- Carries the tilting body of a small dividing head on a milling table, from 10 degrees down to 90 up. 1,500 a year; coolant and chips.
- Datum: x to the right, y forward, z up from the table. Tilt axis along x at y 0, z 100.
- Body: drum 125 diameter, 91 wide. Its central band is 140 diameter and 60 wide at the drum; each flank leans outward 14 degrees.
- Clamps: two wedges, 24.9 diameter, x 17.5 to 43.5, at (y -67.3, z 62.7) and (14.7, 24.4). M10 bolts pull each to the left with 6 kN.
- Table: 16 mm slot along y, for bolts and two keys with M5 screws at y -24 and 41.
- Swinging with the body: a 110 mm plate at y 38 to 46, and a 125 mm chuck from y 56. Behind, the spindle's tail, bored 18 mm through, reaches y -69, with a 44 mm nut at y -66 to -56.
- Reading block, 13 x 18 x 9, top at z 100, centred at x 39, y -72; M6 screw.
- Cut: 1,000 N, 154 mm from the tilt axis.

The base must hold a round body down without closing over it. Cast iron, sand cast, gives the thick cradle and the cored room over the rear bolt slot in one piece.

The cradle has 0.05 mm play on drum and flanks, and both flanks are cut in one set-up with it. The groove's floor lies at z 29.1, so 26 mm of iron remains above the 3 mm keyway. The rear shoulder rises to z 91 to seat the reading block. The front lip stops at 45, leaving the chuck's side open.

At 10 degrees down the 110 mm plate dips to z 37.9, so the lip has a notch with its floor at 37.4. The foot is 17 mm high and passes about 6 mm under the chuck. Its open slots are 16 mm wide and 23 mm deep. On the full foot the front bolt would have no room at 10 degrees down: its M14 nut and washer stand 15.3 mm high, and the chuck would strike them by about 8 mm. So the foot has a round-ended recess about the front slot, 32 mm wide, from y 46 to the front, with its floor at z 7. The nut's top then lies at z 22.3, about 1.5 mm under the chuck; the bolt may stand 1 mm out of its nut, no more.

Each wedge bore is 25 mm and ends at x 16, which leaves 1.5 mm for the bolt to draw the wedge in.

CAD program (build123d, mm):

```python
"""Base."""

from math import cos, radians, sin, tan
from build123d import *

CENTRE = 100  # centre height
TAP_DEEP = 13
COARSE = {3: 0.5, 4: 0.7, 5: 0.8, 6: 1, 8: 1.25, 10: 1.5}  # ISO metric pitches
CLEAR = {4: 4.5, 5: 5.5, 6: 6.6, 8: 9, 10: 10.5}  # clearance holes, ISO 273
BASE_W, BASE_REAR, BASE_FRONT, BASE_EDGE = 90, -86, 75, 1
SHOULDER_H, LIP_H, LIP_Y, FOOT_H = 91, 45, 35.5, 17
SLOT_W, SLOT_L = 16, 23  # for the bolts and keys of a 16 mm table slot
RECESS_W, RECESS_L, RECESS_Z = 32, 29, 7  # sinks the front bolt's nut under the chuck at 10 degrees down
KEYWAY_DEPTH, KEYWAY_END, KEY_SCREWS_Y = 3, -48, (-24, 41)
RELIEF_D, RELIEF_Z = 48, 97
NOTCH_W, NOTCH_Z = 34, 37.4  # room for the 110 mm plate at 10 degrees down
POCKET_W, POCKET_TOP, POCKET_R = 61, 54, 3
POCKET_END, POCKET_END_TOP = -36, 29
BODY_W = 91
DRUM_R = 62.5
BAND_R = 70
BAND_NECK = 60
SIDE = BODY_W / 2
DOVETAIL = 76
FLANK = tan(radians(90 - DOVETAIL))
CRADLE_PLAY, BAND_GAP, LIP_EDGE, GROOVE_CORNER = 0.05, 0.9, 2.5, 1.1
GROOVE_R = BAND_R + BAND_GAP
CLAMP_R = 77
CLAMP_ANGLES = (209, 281)
WEDGE_D = 25
CLAMP_FLOOR = 16
BLOCK_W = 13
BLOCK_AT = (SIDE - BLOCK_W / 2, -72)
UP = (Align.CENTER, Align.CENTER, Align.MIN)
CUT = Mode.SUBTRACT
FLIP = Rot(180, 0, 0)


def polar(r, angle):
    return r * cos(radians(angle)), r * sin(radians(angle))


def across(x=0, y=0, z=0, angle=0):
    """A frame whose z points to the right (+x); angles are those seen from there."""
    return Pos(x, y, z) * Plane.YZ.location * Rot(0, 0, angle)


def along(y=0, x=0, z=0, angle=0):
    """A frame whose z points along the spindle, toward the chuck."""
    return Pos(x, y, z) * Rot(-90, 0, 0) * Rot(0, 0, angle)


def rounds(start, *steps, mode=Mode.ADD):
    """Cylinders along z, end to end; each step is (diameter, where it ends)."""
    for d, end in steps:
        with Locations((0, 0, (start + end) / 2)):
            Cylinder(d / 2, abs(end - start), mode=mode)
        start = end


def tapped(d, depth, pitch=None):
    """A blind thread down from z = 0; its core hole goes two pitches further."""
    pitch = pitch or COARSE[d]
    rounds(1, (d, -depth), (d - pitch, -depth - 2 * pitch), mode=CUT)


def flank_x(r):
    return BAND_NECK / 2 + (r - DRUM_R) * FLANK


def cradle_section():
    """Corners (radius, x) of the room that the body swings in."""
    lip = DRUM_R + CRADLE_PLAY
    flank = [(r, flank_x(r) + CRADLE_PLAY) for r in (DRUM_R + LIP_EDGE, GROOVE_R)]
    half = [(0, SIDE), (lip, SIDE), (lip, BAND_NECK / 2 + LIP_EDGE), *flank]
    return [(r, -x) for r, x in half] + half[::-1]


CLAMPS = [polar(CLAMP_R, angle) for angle in CLAMP_ANGLES]


def bolt_pocket(reach=0):
    """The cored room over the rear bolt slot, carried on by reach behind the base."""
    rear = BASE_REAR - reach
    top = POCKET_TOP + reach * (POCKET_TOP - POCKET_END_TOP) / (POCKET_END - BASE_REAR)
    with BuildPart() as pocket:
        with BuildSketch(Plane.YZ):
            Polygon((rear, FOOT_H), (POCKET_END, FOOT_H), (POCKET_END, POCKET_END_TOP), (rear, top), align=None)
        extrude(amount=POCKET_W / 2, both=True)
        fillet(pocket.edges().filter_by(lambda e: e.center().Y > rear + 1), POCKET_R)
    return pocket.part


def base_outline():
    with BuildSketch() as outline:
        Polygon((BASE_REAR, 0), (BASE_FRONT, 0), (BASE_FRONT, FOOT_H), (LIP_Y, FOOT_H), (LIP_Y, LIP_H),
                (0, LIP_H), (0, SHOULDER_H), (BASE_REAR, SHOULDER_H), align=None)
    return outline.sketch


with BuildPart() as base:
    extrude(Plane.YZ * base_outline(), BASE_W / 2, both=True)
    chamfer(base.faces().sort_by(Axis.Y)[0].edges().sort_by(Axis.Z)[1:], BASE_EDGE)
    with BuildSketch(Plane.XY.offset(CENTRE)):
        cradle = Polygon(*[(x, r) for r, x in cradle_section()], align=None)
        fillet(cradle.vertices().group_by(Axis.Y)[-1], GROOVE_CORNER)
    revolve(axis=Axis((0, 0, CENTRE), (1, 0, 0)), mode=CUT)
    add(bolt_pocket(), mode=CUT)
    with Locations(along(z=RELIEF_Z)):
        rounds(BASE_REAR, (RELIEF_D, 0), mode=CUT)
    with Locations((0, LIP_Y, NOTCH_Z)):
        Box(NOTCH_W, LIP_Y, LIP_H, align=UP, mode=CUT)
    with BuildSketch():
        with Locations((0, BASE_REAR), (0, BASE_FRONT)):
            SlotOverall(2 * SLOT_L, SLOT_W, rotation=90)
    extrude(amount=FOOT_H, mode=CUT)
    with BuildSketch(Plane.XY.offset(RECESS_Z)):
        with Locations((0, BASE_FRONT)):
            SlotOverall(2 * RECESS_L, RECESS_W, rotation=90)
    extrude(amount=FOOT_H - RECESS_Z, mode=CUT)
    with BuildSketch():
        SlotCenterPoint((0, BASE_FRONT), (0, KEYWAY_END), SLOT_W)
    extrude(amount=KEYWAY_DEPTH, mode=CUT)
    with Locations(*[Pos(0, y) * FLIP for y in KEY_SCREWS_Y]):
        tapped(5, FOOT_H)
    with Locations(*[across(0, y, CENTRE + z) for y, z in CLAMPS]):
        rounds(-SIDE, (CLEAR[10], CLAMP_FLOOR), (WEDGE_D, SIDE), mode=CUT)
    with Locations((*BLOCK_AT, SHOULDER_H)):
        tapped(6, TAP_DEEP)

result = base.part
```
